- This piece takes the hand's turn from a tube and passes it to a snap cam. It also ends the handle's travel.
- Zero is the inner end of its bush, on the shaft's axis; "out" is toward the handle.
- Bush: bore 18.91 mm at its tightest, 3.7 mm long. The tube starts 5.2 mm out.
- Tube: 25 × 2.5 mm, pressed in at four sides to flats 14 mm apart over 16 mm. Two 4 mm pips, 10 mm from its start, lock it endwise.
- Cam: its face is 4.6 mm inward. Two opposite dogs stand 4 mm out of it, 40° wide, from 6.3 to 10.5 mm radius; they need 45° of free play.
- An 8 mm hardened pin must be held tightly from the cam side to 12.2 mm out.
- Two moulded walls, from 18 to 26 mm radius, stop it after 80°. The slot between them is 4.8 mm deep.
- Angles, with the switch open, run anticlockwise from its rear (X), seen from the handle: the dogs' middles lie at 156° and 336°, the slot's at −12°, the tube's flats at 45° and every 90° on, the pips at 45° and −45°. Closing turns the piece clockwise; with the switch open, the dogs' free play lies wholly on their clockwise side, so that the cam can snap ahead.
- Load on either wall: 25 N·m. Yearly need: 30,000.

Disc, journal and post step down along one axis, which suits pressing from powder. So the driver is sintered steel; only the pin's bore and the pip holes are machined.

The 22 mm disc, 4.2 mm thick, has two gaps of 86°: 40° for the dog, 45° of play and 1° spare.

An arm 9 mm wide reaches 25 mm from the axis and meets the walls. At 25 N·m it takes about 1,190 N at 21 mm. At the journal's edge, 11.6 mm inward, that gives 1,190 × 11.6/(4.2 × 9²/6) = 240 MPa.

The journal is 18.84 mm, for 0.07 mm of play in the tightest bush.

Beyond it a 14 mm square post, 16 mm long, fills the tube's flats and carries the torque by shape. The pin's bore is reamed to 7.98 mm for a press fit and ends 12.2 mm out. The pip holes start at 13.2 mm, so they don't break into it.

The part in build123d (millimetres):

```python
"""Driver."""

from build123d import *

THROW = 80
CAM_TURN = 125
WIDTH = 150
RIM = 3
BRACKET_T = 2
BRACKET_X = WIDTH / 2 - RIM
TILT = -12  # the middle of the stop arm's travel, in degrees from X
DOG_AT = 156
DOG_ANGLE = 40
DOG_IN = 6.3
JAW_D = 22
PIVOT_L = 32
PIVOT_X = 52
PIVOT_HOLE = 7.98
DRIVER_X, DRIVER_T, STOP_ARM_L, STOP_ARM_W = BRACKET_X - 0.2, 4.2, 25, 9
JOURNAL_D = 19
COLLAR_T = 1.5
JOURNAL_PLAY = 0.16  # the bush's bore closes by up to 0.09 when it is pressed in
WAVE_H = 1
SHIM_T = 0.5
WAVE_X = BRACKET_X + BRACKET_T + COLLAR_T
SQUARE, SQUARE_R = 14, 1.5
POST_L = 16
TUBE_X = WAVE_X + WAVE_H + SHIM_T
PIP_D, PIP_H, PIP_X, PIPS = 4, 1.2, TUBE_X + 10, (0, -90)  # the two rear flutes are staked into holes in the driver's post
ON_BASE = (Align.CENTER, Align.CENTER, Align.MIN)


def sectors(inner, outer, width, middle):
    """Two opposite sectors of a ring."""
    with BuildSketch() as pair:
        for turn in (0, 180):
            Polygon((0, 0), *[Vector(3 * outer, 0).rotate(Axis.Z, middle + turn + side * width / 2) for side in (-1, 1)], align=None)
            Circle(inner, mode=Mode.SUBTRACT)
        Circle(outer, mode=Mode.INTERSECT)
    return pair.sketch


def dog_gaps(turn, spare=1):
    """The room for the cam's dogs in a piece that turns only so far while the cam makes its whole turn."""
    play = CAM_TURN - turn
    return sectors(DOG_IN - 0.3, JAW_D / 2 + 1, DOG_ANGLE + play + spare, DOG_AT - play / 2)


def driver_blank():
    with BuildPart() as driver:
        with BuildSketch():  # jaws for the cam's dogs, and the stop arm
            Circle(JAW_D / 2)
            RectangleRounded(STOP_ARM_L, STOP_ARM_W, 1, rotation=TILT + THROW / 2, align=(Align.MIN, Align.CENTER))
            add(dog_gaps(THROW), mode=Mode.SUBTRACT)
        extrude(amount=-DRIVER_T)
        Cylinder((JOURNAL_D - JOURNAL_PLAY) / 2, TUBE_X - DRIVER_X, align=ON_BASE)
        with BuildSketch(Plane.XY.offset(TUBE_X - DRIVER_X)):
            RectangleRounded(SQUARE, SQUARE, SQUARE_R, rotation=45)
        extrude(amount=POST_L)
    return driver.part


with BuildPart() as driver:
    add(driver_blank())
    Hole(PIVOT_HOLE / 2, PIVOT_X + PIVOT_L - DRIVER_X)
    with Locations(*[Pos(0, 0, PIP_X - DRIVER_X) * Rot(0, 0, 45 + a) * Rot(0, 90, 0) * Pos(0, 0, SQUARE / 2) for a in PIPS]):
        Hole(PIP_D / 2, 2 * PIP_H)
        with Locations(Pos(0, 0, -2 * PIP_H) * Rot(180, 0, 0)):  # the drill's point
            Cone(PIP_D / 2, 0, 0.3 * PIP_D, align=ON_BASE, mode=Mode.SUBTRACT)

result = driver.part
```
